This part is the fixed half of a friction wrist, between a plastic forearm shell and a turning hub. Heights are from the shell's seat, up the arm positive; angles are from the palm's side, anticlockwise seen from above.

- Shell: 33.2 mm bore below the seat, 41.2 mm above it; the ring is glued in. The stump socket begins at +5.1. Five M3 × 8 countersunk screws enter radially at −5.7, 60° apart from −30° to 210°, heads flush at 19.7 mm radius.
- Hub: 18 mm journal down to −14.4; 28 mm flange from +0.2 to +3.2.
- Under the flange: a 28 × 1 mm washer, then a 22 × 3 mm O-ring to be squeezed by a fifth.
- Journal bush: 21.08 mm outside, pressed in.
- Below the ring: a 1 mm washer and a 5 mm nut on the hub.
- A 2.5 mm hex key enters radially at +2.7, at 45°, to lock the hub against 5 N m.

The hand may pull down with 222 N. Sweat reaches it. 200 a year.

The ring carries a press fit, a washer face and five small threads, so I turn it from C360 brass, which cuts cleanly and stands sweat.

A 41 mm rim, 3.2 mm thick, sits on the shell's seat, so the 222 N pull presses it home instead of loading the bond. A 33 mm boss runs down to −8.2, leaving just enough hub below for washer and nut.

The 29 mm recess clears flange and washer. Its floor is at −3.2, so the O-ring has 2.4 mm of height for its 3 mm cord. Below that, a 21 mm bore holds the bush.

The boss wall is 6 mm thick at the screws. They engage for 4.8 mm and stop 1.2 mm short of the bush. When the key takes 5 N m, each screw sees about 5 / (5 × 0.0165) = 61 N, even without the bond.

One slot in the top face, 3 mm wide and 2 mm deep, lets the key through.

The part in build123d (millimetres):

```python
"""Wrist ring. z = 0 lies 2.4 below the shell's seat; z runs up the arm."""

from build123d import *

EDGE = 0.3  # broken edges and lead-ins
SMALL_THREAD = 3
RING_D = 41
RING_TOP = 5.6
RING_T = 3.2
RING_BOSS_D = 33
RING_BOTTOM = -5.8
RING_RECESS_D = 29
SKIRT_D = 40
RING_SCREW_ANGLES = range(-30, 270, 60)
RING_SCREW_HEIGHT = -3.3
HUB_FLANGE_T = 3
KEY_SLOT_W = 3
KEY_SLOT_DEPTH = 2
KEY_SLOT_FROM = 10
KEY_ANGLE = 45
BUSH_D = 21
THRUST_T = 1
RUBBER_CORD = 3
RUBBER_SQUEEZE = 0.6
WASHER_SEAT = RING_TOP - HUB_FLANGE_T - THRUST_T
RING_FLOOR = WASHER_SEAT - RUBBER_CORD + RUBBER_SQUEEZE
HIGH = (Align.CENTER, Align.CENTER, Align.MAX)


def toward(angle, length=1):
    return Vector(length, 0).rotate(Axis.Z, angle)


def chamfered(corners):
    """A lathe profile of corners (diameter, z) and (diameter, z, chamfer), as points (radius, z)."""
    at, points = [Vector(c[0] / 2, c[1]) for c in corners], []
    for k, c in enumerate(corners):
        points += [at[k] + (at[j % len(at)] - at[k]).normalized() * c[2] for j in (k - 1, k + 1)] if len(c) > 2 else [at[k]]
    return [(p.X, p.Y) for p in points]


def turned(corners):
    with BuildPart() as piece:
        with BuildSketch(Plane.XZ):
            Polygon(*chamfered(corners), align=None)
        revolve(axis=Axis.Z)
    return piece.part


def radial(angle, radius, height):
    """A place so far from the arm's axis, with z pointing out."""
    return Plane(toward(angle, radius) + Vector(0, 0, height), z_dir=toward(angle)).location


RING_SCREW_PLACES = [radial(angle, SKIRT_D / 2 - EDGE, RING_SCREW_HEIGHT) for angle in RING_SCREW_ANGLES]
RING_PROFILE = [(BUSH_D, RING_BOTTOM, EDGE), (RING_BOSS_D, RING_BOTTOM, EDGE), (RING_BOSS_D, RING_TOP - RING_T), (RING_D, RING_TOP - RING_T, EDGE),
                (RING_D, RING_TOP, 2 * EDGE), (RING_RECESS_D, RING_TOP, EDGE), (RING_RECESS_D, RING_FLOOR), (BUSH_D, RING_FLOOR, EDGE)]


def key_slots(count):
    """The slots for the key, run out over the ring's edge."""
    with BuildPart() as slots:
        with BuildSketch(Plane.XY.offset(RING_TOP)):
            with PolarLocations(KEY_SLOT_FROM + RING_D / 4, count, KEY_ANGLE):
                SlotCenterToCenter(RING_D / 2, KEY_SLOT_W)
        extrude(amount=-KEY_SLOT_DEPTH)
    return slots.part


with BuildPart() as ring:
    add(turned(RING_PROFILE))
    add(key_slots(1), mode=Mode.SUBTRACT)
    with Locations(*RING_SCREW_PLACES):
        Cylinder(SMALL_THREAD / 2, SKIRT_D / 4, align=HIGH, mode=Mode.SUBTRACT)

result = ring.part
```
